Enclose an actuator's gear block against dust and fingers. Rod axis vertical; z from the foot pin, x toward the motor.

- Block: x −19 to 24, y −28 to 19, z 16 to 64; at x 18 to 24 a flange reaches y −35, z 70. The two upright corners at x −19 are cut off by 3.5 mm. M3 threads underneath at x ±12, y −23.5.
- Mount below: 37 mm square, its corners cut off by 3 mm.
- Tube from above, down to z 50: 33 mm, channel 13 mm wide to y −32, notched at z 97 for a crossing M3 screw at y −32.6. A seal 2 mm thick and 1.8 mm wide surrounds it near z 105. Three leads leave the channel's foot toward the motor.
- Motor cover at x 24: 74 × 74 mm, centred y −19.6, z 46, flat above and below, its sides bulged to a radius of 65 mm, its corners rounded to 6 mm. Its lip reaches 3 mm into the housing. 2.9 mm screws at (y, z) −44.1, 17.5 and 74.5 go into it; at 23, 16.5 and 58.5 they come out of it.
- Cord sleeve 8 × 13 mm at y −40.5, z 46, along x; a keeper, 10.5 × 28 mm, lies at x 6.5, screwed 10.5 mm above and below. Pull 50 N.

Two a year.

It carries no rod force, but many things enter it from different sides. For two pieces a mould is out of the question, and powder printing in PA12 makes the inner passages without supports.

The block slides in from the motor's side with 0.3 mm of play, the mount comes from below and the tube from above. Walls are about 2.5 mm, but only 1.55 mm round the seal, 1.5 mm round the bores for the screw heads at y −44.1, and 1.3 mm under the shallow recess in the side, or 0.96 mm where that recess passes the lower of these bores. A neck rises to z 107 and surrounds the tube with 0.2 mm of play; a nut pocket and a recess 2 mm deep, from which the head stands out 0.4 mm, take the crossing screw, which ties neck and tube together. The seal's recess is 1.45 mm wide, so the 1.8 mm ring is squeezed by a fifth.

Toward the motor the shell swells from 57 × 60 mm to the cover's 74 mm within 11 mm. The wall round the cord is 6.5 mm thick, and its hole is 0.2 mm smaller than the sleeve, which seals it and gives the keeper a seat. A passage beside the block leads the three wires out.

CAD program (CadQuery, mm):

```python
"""Gear housing. The console, which is the gear block, slides in from the motor's side, the rear mount from below and the tube from above."""

import math
import cadquery as cq

CLEARANCE = {3: 3.4, 4: 4.5, 5: 5.5, 6: 6.6, 8: 9.0}
SMALL_EDGE = 0.3
MOUNT = 37
MOUNT_CORNER = 3
MOTOR_Y = -19.6
CONSOLE_HALF, CONSOLE_SIDE, CONSOLE_Z, CONSOLE_TOP, CONSOLE_CORNER = 19, -28, 16, 64, 3.5
JOINT_X = 24
HOUSING_SPOTS = [(x, -23.5) for x in (-12, 12)]
TUBE_Z = 50
TUBE_R = 16.5
CHANNEL = 13
CHANNEL_REACH = 32
CHANNEL_R = 2
CHANNEL_COVE = 2.5
NECK_SCREW_Y, NECK_SCREW_Z, NECK_SEAT_X = -32.6, 97, 8.5
NECK_NUT_X = -8.1
NECK_NUT_ROOM = 5.8
NECK_GLAND = 1.45
NECK_RECESS = 2.8
WALL, PLAY = 2.5, 0.3
BOX_Z, BOX_TOP, BOX_CORNER = 12, 67, 5
BOX_HALF, BOX_SIDE = CONSOLE_HALF + PLAY + WALL, CONSOLE_SIDE - PLAY - WALL
NECK_R, NECK_WIDTH, NECK_REACH, NECK_Z, NECK_TOP, NECK_PLAY = 19.5, 21, 38, 55, 107, 0.2
BARREL = 74
BARREL_Z = 46
BARREL_SIDE_R = 65
BARREL_CORNER_R = 6
BARREL_X = 11
NOSE, NOSE_SIDE_R = (57, 60), 50
RIB, RIB_HEIGHT, SIDE_RIBS_X, REAR_RIBS_Y = 2.5, 1, (-13, 3), (-14, 6)
LIP = 3
EAR_Y = 23
EAR_R = 4
EAR_X = 11
LOW_EAR_Z = 16.5
HIGH_EAR_Z = 58.5
HIGH_EAR = 17
EAR_SPOTS = [(EAR_Y, LOW_EAR_Z), (EAR_Y, HIGH_EAR_Z)]
SLEEVE_SPOTS = [(MOTOR_Y - 24.5, BARREL_Z + s * 28.5) for s in (-1, 1)]
SLEEVE_R = 4.6
SLEEVE_SEAT_X = 18
BOSS_R = 3.6
TAPPING_PILOT = 2.3
TAPPING_CLEARANCE = 3.2
TAPPING_HEAD_ROOM = 6.2
DIMPLE = 7
DIMPLE_DEPTH = 1.2
DIMPLE_Z = (15, 44)
NEAR_DIMPLE_X = 19
CORD_Y = -40.5
CORD_Z = 46
SHANK = (8, 13)
SHANK_SQUEEZE = 0.2
KEEPER_X = 6.5
KEEPER_HALF = 14
KEEPER_BACK = 2.5
KEEPER_SPOTS, KEEPER_PILOT = [(0, -10.5), (0, 10.5)], 1.7
LEAD_WAY_X, LEAD_WAY_Z, LEAD_WAY_WALL = -4, 30.5, 2  # passage of the switch leads beside the console


def keyhole(z, radius, width, reach, corner, cove=1):
    """The outline of tube and neck at height z: a circle with a channel toward -y."""
    half = width / 2
    cove_y = -math.sqrt((radius + cove) ** 2 - (half + cove) ** 2)
    scale = radius / (radius + cove)
    x, y = (half + cove) * scale, cove_y * scale
    return (
        cq.Workplane("XY", origin=(0, 0, z))
        .moveTo(corner - half, -reach)
        .lineTo(half - corner, -reach)
        .tangentArcPoint((half, corner - reach), relative=False)
        .lineTo(half, cove_y)
        .tangentArcPoint((x, y), relative=False)
        .threePointArc((0, radius), (-x, y))
        .tangentArcPoint((-half, cove_y), relative=False)
        .lineTo(-half, corner - reach)
        .tangentArcPoint((corner - half, -reach), relative=False)
        .close()
    )


def tube_outline(z, grown=0):
    return keyhole(z, TUBE_R + grown, CHANNEL + 2 * grown, CHANNEL_REACH + grown, CHANNEL_R + grown, CHANNEL_COVE - grown)


def barrel(x, inset=0, size=(BARREL, BARREL), side_r=BARREL_SIDE_R):
    """The section of the motor cover at x: flat above and below, bulged at the sides."""
    r, high, wide = side_r - inset, size[1] / 2 - inset, size[0] / 2 - inset
    corner = BARREL_CORNER_R - inset
    center = size[0] / 2 - side_r
    reach = math.sqrt((r - corner) ** 2 - (high - corner) ** 2)
    flat = center + reach
    scale = r / (r - corner)
    side_y, side_z = center + reach * scale, (high - corner) * scale
    return (
        cq.Workplane("YZ", origin=(x, MOTOR_Y, BARREL_Z))
        .moveTo(-flat, high)
        .lineTo(flat, high)
        .tangentArcPoint((side_y, side_z), relative=False)
        .threePointArc((wide, 0), (side_y, -side_z))
        .tangentArcPoint((flat, -high), relative=False)
        .lineTo(-flat, -high)
        .tangentArcPoint((-side_y, -side_z), relative=False)
        .threePointArc((-wide, 0), (-side_y, side_z))
        .tangentArcPoint((-flat, high), relative=False)
        .close()
    )


def nosed_barrel(nose_x, x, end, inset=0):
    """The barrel from x to end, with its tapered nose from nose_x to x."""
    nose = cq.Solid.makeLoft([barrel(nose_x, inset, NOSE, NOSE_SIDE_R).val(), barrel(x, inset).val()], True)
    return cq.Workplane(obj=nose).union(barrel(x, inset).extrude(end - x))


def box_plan(z, half, side, corner):
    """The plan of console and gear box, with their two rear corners cut off."""
    return (
        cq.Workplane("XY", origin=(0, 0, z))
        .polyline([
            (JOINT_X, side),
            (JOINT_X, half),
            (corner - half, half),
            (-half, half - corner),
            (-half, side + corner),
            (corner - half, side),
        ])
        .close()
    )


def block(x, y, z):
    """A block between the given limits."""
    return cq.Workplane("XY", origin=(x[0], y[0], z[0])).box(x[1] - x[0], y[1] - y[0], z[1] - z[0], centered=False)


def along_x(y, z, d, x0, x1):
    """A cylinder that lies along x."""
    return cq.Workplane("YZ", origin=(x0, y, z)).circle(d / 2).extrude(x1 - x0)


def oblong(x0, x1, width, height, y=0, z=0, corner=1):
    """A bar along x, with rounded corners."""
    return cq.Workplane("YZ", origin=(x0, y, z)).rect(width, height).extrude(x1 - x0).edges("|X").fillet(corner)


def dimple(x, side):
    """The room of a shallow recess in that side of the barrel."""
    recess = block((x - DIMPLE / 2, x + DIMPLE / 2), sorted((MOTOR_Y, MOTOR_Y + side * BARREL)), DIMPLE_Z)
    return recess.cut(barrel(x - DIMPLE, DIMPLE_DEPTH).extrude(2 * DIMPLE))


inner, inner_side, channel = CONSOLE_HALF + PLAY, CONSOLE_SIDE - PLAY, CHANNEL / 2 + NECK_PLAY

room = (
    nosed_barrel(WALL, BARREL_X + 1, BARREL_X + 1 + JOINT_X, WALL)
    .cut(block((0, JOINT_X - LIP - PLAY), (inner_side, inner), (0, CONSOLE_Z)))
    .cut(oblong(0, KEEPER_X, SHANK[0] + 2 * KEEPER_BACK, 2 * KEEPER_HALF, CORD_Y, CORD_Z))
    .cut(keyhole(BOX_TOP + 5, NECK_R, NECK_WIDTH, NECK_REACH, 4).extrude(NECK_TOP))
)
for y, z in SLEEVE_SPOTS:
    room = room.cut(along_x(y, z, 2 * SLEEVE_R, 0, JOINT_X - LIP - PLAY))
    room = room.cut(along_x(y, z, 2 * BOSS_R, 0, JOINT_X))

housing = (
    box_plan(BOX_Z, BOX_HALF, BOX_SIDE, BOX_CORNER)
    .extrude(BOX_TOP - BOX_Z)
    .edges("|Z")
    .filter(lambda e: e.Center().x < 0)
    .fillet(3)
    .faces(">Z")
    .edges()
    .filter(lambda e: e.Center().x < JOINT_X - 1)
    .fillet(1)
)
for x in SIDE_RIBS_X:
    housing = housing.union(block((x - RIB / 2, x + RIB / 2), (inner, BOX_HALF + RIB_HEIGHT), (BOX_Z, BOX_TOP - 2)))
for y in REAR_RIBS_Y:
    housing = housing.union(block((-BOX_HALF - RIB_HEIGHT, -inner), (y - RIB / 2, y + RIB / 2), (BOX_Z, BOX_TOP - 2)))
neck = (
    keyhole(NECK_Z, NECK_R, NECK_WIDTH, NECK_REACH, 4)
    .extrude(NECK_TOP - NECK_Z)
    .faces(">Z")
    .edges()
    .fillet(0.6)
)
housing = (
    housing.union(neck)
    .union(nosed_barrel(0, BARREL_X, JOINT_X))
    .union(along_x(*EAR_SPOTS[0], 2 * EAR_R, EAR_X, JOINT_X))
    .union(oblong(EAR_X, JOINT_X, 4 * EAR_R, HIGH_EAR, EAR_Y - EAR_R, HIGH_EAR_Z - 1, 2))
    .union(block((-channel - LEAD_WAY_WALL, WALL), (-CHANNEL_REACH - NECK_PLAY - LEAD_WAY_WALL, inner_side), (LEAD_WAY_Z - LEAD_WAY_WALL, NECK_Z + 1)))
    .cut(room)
    .cut(dimple(NEAR_DIMPLE_X, -1))
    .cut(block((LEAD_WAY_X, WALL + 1), (BOX_SIDE, CONSOLE_SIDE), (LEAD_WAY_Z, TUBE_Z)))
    .cut(box_plan(CONSOLE_Z, inner, inner_side, CONSOLE_CORNER).extrude(CONSOLE_TOP + PLAY - CONSOLE_Z))
    .cut(tube_outline(TUBE_Z - PLAY, NECK_PLAY).extrude(NECK_TOP))
    .cut(tube_outline(NECK_TOP, NECK_GLAND).extrude(-NECK_RECESS))
)
mouth = housing.faces(">Z").val().innerWires()[0]
housing = housing.newObject(mouth.Edges()).chamfer(SMALL_EDGE)

mount = (
    cq.Workplane("XY")
    .rect(MOUNT + 2 * NECK_PLAY, MOUNT + 2 * NECK_PLAY)
    .extrude(CONSOLE_Z)
    .edges("|Z")
    .chamfer(MOUNT_CORNER)
)
housing = (
    housing.cut(mount)
    .cut(cq.Workplane("XY").pushPoints(HOUSING_SPOTS).circle(CLEARANCE[3] / 2).extrude(CONSOLE_Z))
    .cut(cq.Workplane("XY").pushPoints(HOUSING_SPOTS).circle(TAPPING_HEAD_ROOM / 2).extrude(BOX_Z))
    .cut(oblong(-1, KEEPER_X + 1, *[size - SHANK_SQUEEZE for size in SHANK], CORD_Y, CORD_Z))
)
for y, z in KEEPER_SPOTS:
    housing = housing.cut(along_x(CORD_Y + y, CORD_Z + z, KEEPER_PILOT, 1, KEEPER_X))
for y, z in SLEEVE_SPOTS:
    housing = housing.cut(along_x(y, z, TAPPING_CLEARANCE, 0, JOINT_X))
    housing = housing.cut(along_x(y, z, TAPPING_HEAD_ROOM, -1, SLEEVE_SEAT_X))
for y, z in EAR_SPOTS:
    housing = housing.cut(along_x(y, z, TAPPING_PILOT, EAR_X + 1, JOINT_X))
nut = (
    cq.Workplane(cq.Plane(origin=(NECK_NUT_X, NECK_SCREW_Y, NECK_SCREW_Z), xDir=(0, 0, 1), normal=(-1, 0, 0)))
    .polygon(6, NECK_NUT_ROOM / math.cos(math.pi / 6))
    .extrude(NECK_WIDTH / 2)
)
housing = (
    housing.cut(along_x(NECK_SCREW_Y, NECK_SCREW_Z, CLEARANCE[3], -NECK_WIDTH, NECK_WIDTH))
    .cut(along_x(NECK_SCREW_Y, NECK_SCREW_Z, TAPPING_HEAD_ROOM, NECK_SEAT_X, NECK_WIDTH))
    .cut(nut)
)

result = housing
```
